One shaft carries everything that turns in a servo motor. Stations are from the mounting face, forward positive.

- Coupling: 11 k6, from 0 to 23, key 4 x 4 x 16, and a pull-on thread in the end.
- Front bearing, bore 12: -7 to -17. Parts touching its inner ring stay within 16.
- Rotor core, bore 15.96 to 16.015: -31 to -69.15, with a 2 mm plate of bore 16 at each end; all pressed on from the tail.
- Brake hub, bore 12 with 0.3 chamfers: -83 to -97, key 4 x 4 x 10. A spacer follows.
- Rear bearing, bore 10: -112 to -120.
- Sensor rotor, bore 9.52, with a 2 mm key inside: -129 to -145.
- Washer and M8 nut, to -155.8, clamp everything from the hub back with 4 kN. A press anvil must reach the tail past the nut.

Loads: 500 N across at 11.5, 150 N along, 4.7 N m; 8,000 rpm. 3,000 a year.

The diameters fall from one collar towards both ends, so the shaft is turned from C45 bar, keyed, and ground on all seats in one holding to keep them on one axis.

The 500 N load bends the 12 mm seat most, at the bearing's middle: 500 × 23.5 = 11.75 N m, or 69 MPa.

A collar of 18 stops the front plate and core. The core seat is 16.04, tight even on the largest sheet. Behind it the shaft drops to 15.6, so the core passes freely, and this step is the brake hub's shoulder. Beside the hub's chamfer and key slot, 47 mm² takes the nut's 4 kN at 85 MPa. An undercut 0.2 deep lets the hub sit square.

The tail is 9.5, with a keyway open to the rear for the sensor's key. A neck of 6 before the M8 thread carries 141 MPa. The shaft ends at -158, 2.2 past the nut, for the anvil. The front end is tapped M2.5, 8 deep. Grinding between centres needs a 60° centre at this end as well as in the tail, and a bare tapped hole would bear on its edge alone, so its mouth is countersunk at 60° to 4 across. That leaves 6.3 of full thread.

The part in FreeCAD (millimetres):

```python
"""Shaft."""

import math
import FreeCAD as App
import Part
from FreeCAD import Vector

FLANGE_T = 9
HOUSING_L = 85
MIDDLE_L = 32
HOUSING_REAR = -FLANGE_T - HOUSING_L  # station
MIDDLE_REAR = HOUSING_REAR - MIDDLE_L  # station
LEAD_IN = 0.5
EDGE_BREAK = 0.3
PITCH = {2.5: 0.45, 3: 0.5, 4: 0.7}
TAP_DRILL = {2.5: 2.05, 3: 2.5, 4: 3.3}
POINT = 118
FRONT_BEARING = (12, 32, 10, 18.4)
REAR_BEARING = (10, 26, 8, 15.1)
FRONT_BEARING_AT = -17
FRONT_ABUTMENT = 16
BRAKE_SEAT = 18
SHEET, SHEETS = 0.35, 109
STACK = SHEET * SHEETS
STACK_FRONT = -31  # station
STACK_REAR = STACK_FRONT - STACK
CORE_BORE = 16
PLATE_T = 2
END_D, END_L = 11, 23  # DIN 748, k6
K6 = 0.01
CORE_PRESS = 0.04
COLLAR_D, ABUTMENT_L = 18, 4
HUB_SHOULDER_D = 15.6  # takes the tail nut's 4 kN on 47 mm2
UNDERCUT_W, UNDERCUT_DEPTH = 1.1, 0.2  # at that shoulder
KEY_W = 4
KEY_DEPTH = 2.5
KEY_L = 16
HUB_KEY_L = 10
KEYWAY_W = KEY_W - 0.02  # P9
END_THREAD, END_THREAD_L = 2.5, 8
HUB_SEAT_D, HUB_SEAT_END = 12, -108
JOURNAL_END = -119.6
TAIL_D, TAIL_END = 9.5, -142.5
TAIL_KEY_W, TAIL_KEY_FLOOR, TAIL_KEY_L = 2, 4.1, 9  # open at the tail, for the key in the resolver rotor's bore
NUT_D = 8
NECK_D = 6
NECK_L = 2.4
SHAFT_END = -158
SLIP = 0.02
BRAKE_L = 20
BRAKE_GAP = 0.2
ARMATURE_T = 2
LEAF_T = 0.3
HUB_FLANGE_T = 2.5
HUB_L = 14
BRAKE_BACK = MIDDLE_REAR + BRAKE_SEAT  # station
BRAKE_FACE = BRAKE_BACK + BRAKE_L  # station
HUB_FRONT = BRAKE_FACE + BRAKE_GAP + ARMATURE_T + LEAF_T + HUB_FLANGE_T  # station


def tan(angle):
    return math.tan(math.radians(angle))


def section(*corners):
    """Half a section to revolve about z: corners (diameter, z)."""
    points = [Vector(d / 2, 0, z) for d, z in corners]
    return Part.Face(Part.makePolygon(points + points[:1]))


def drill_depth(thread, depth):
    return depth + 1.5 * PITCH[thread] + 0.2


def blind_hole(d, depth):
    """A drilled hole that goes down from z = 0 and ends in the drill's point."""
    half = section((0, 0), (d, 0), (d, -depth), (0, -depth - d / 2 / tan(POINT / 2)))
    return half.revolve(Vector(0, 0, 0), Vector(0, 0, 1), 360)


def tapped_hole(thread, depth):
    hole = blind_hole(TAP_DRILL[thread], drill_depth(thread, depth))
    return hole.fuse(Part.makeCylinder(thread / 2, depth, Vector(0, 0, -depth))).removeSplitter()


COLLAR_END = STACK_FRONT + PLATE_T  # station
CORE_SEAT_END = STACK_REAR - PLATE_T - 1  # station
HUB_KEY_AT = HUB_FRONT - HUB_L / 2  # station
SHAFT_STEPS = [(END_D + K6, 0), (FRONT_BEARING[0] + K6, FRONT_BEARING_AT), (FRONT_ABUTMENT, FRONT_BEARING_AT - ABUTMENT_L), (COLLAR_D, COLLAR_END), (CORE_BORE + CORE_PRESS, CORE_SEAT_END),
               (HUB_SHOULDER_D, HUB_FRONT), (HUB_SEAT_D - SLIP, HUB_SEAT_END), (REAR_BEARING[0] + K6, JOURNAL_END), (TAIL_D, TAIL_END),
               (NECK_D, TAIL_END - NECK_L), (NUT_D, SHAFT_END)]
UNDERCUT_D = HUB_SEAT_D - 2 * UNDERCUT_DEPTH
CENTRE_D = 3  # centre hole in the tail
END_CENTRE_D = 4  # 60 degree centre in the mouth of the front end's tapped hole


def shaft_corners(steps):
    """The shaft's outline from tip to tail; each edge that leads a part on is chamfered."""
    corners = [(steps[0][0] - 2 * LEAD_IN, END_L), (steps[0][0], END_L - LEAD_IN)]
    for (d, z), (after, _) in zip(steps, steps[1:]):
        rise = abs(after - d) / 2
        c = rise if rise < 1.5 * EDGE_BREAK else min(EDGE_BREAK, rise / 2)
        step = [(d, z), (after - 2 * c, z), (after, z - c)] if after > d else [(d, z + c), (d - 2 * c, z), (after, z)]
        corners += [at for k, at in enumerate(step) if not k or math.dist(at, step[k - 1]) > 0.01]
    return [*corners, (NUT_D, SHAFT_END + LEAD_IN), (NUT_D - 2 * LEAD_IN, SHAFT_END)]


KEYWAYS = [(END_L / 2, KEY_L - KEY_W, KEYWAY_W, END_D / 2 - KEY_DEPTH), (HUB_KEY_AT, HUB_KEY_L - KEY_W, KEYWAY_W, HUB_SEAT_D / 2 - KEY_DEPTH),
           (TAIL_END + TAIL_KEY_L / 2, TAIL_KEY_L, TAIL_KEY_W, TAIL_KEY_FLOOR)]


def ring(outside, bore, length):
    """A plain ring on z = 0."""
    return Part.makeCylinder(outside / 2, length).cut(Part.makeCylinder(bore / 2, length))


def keyway(station, length, width, floor):
    """A round-ended slot along z, from its floor outwards along y; length is between the end centres."""
    r = width / 2
    front, rear = station + length / 2, station - length / 2
    a, b = Vector(-r, floor, rear), Vector(-r, floor, front)
    c, d = Vector(r, floor, front), Vector(r, floor, rear)
    outline = Part.Wire([
        Part.LineSegment(a, b).toShape(),
        Part.Arc(b, Vector(0, floor, front + r), c).toShape(),
        Part.LineSegment(c, d).toShape(),
        Part.Arc(d, Vector(0, floor, rear - r), a).toShape(),
    ])
    return Part.Face(outline).extrude(Vector(0, KEY_W, 0))


half = section((0, END_L), *shaft_corners(SHAFT_STEPS), (CENTRE_D, SHAFT_END), (0, SHAFT_END + CENTRE_D / 2 / tan(30)))
shaft = half.revolve(Vector(0, 0, 0), Vector(0, 0, 1), 360)

shaft = shaft.cut(tapped_hole(END_THREAD, END_THREAD_L).translated(Vector(0, 0, END_L)))
centre_depth = END_CENTRE_D / 2 / tan(30)
shaft = shaft.cut(Part.makeCone(0, END_CENTRE_D / 2, centre_depth, Vector(0, 0, END_L - centre_depth)))

shaft = shaft.cut(ring(HUB_SHOULDER_D, UNDERCUT_D, UNDERCUT_W).translated(Vector(0, 0, HUB_FRONT - UNDERCUT_W)))

for station, length, width, floor in KEYWAYS:
    shaft = shaft.cut(keyway(station, length, width, floor))

result = shaft.removeSplitter()
Part.show(result)
```
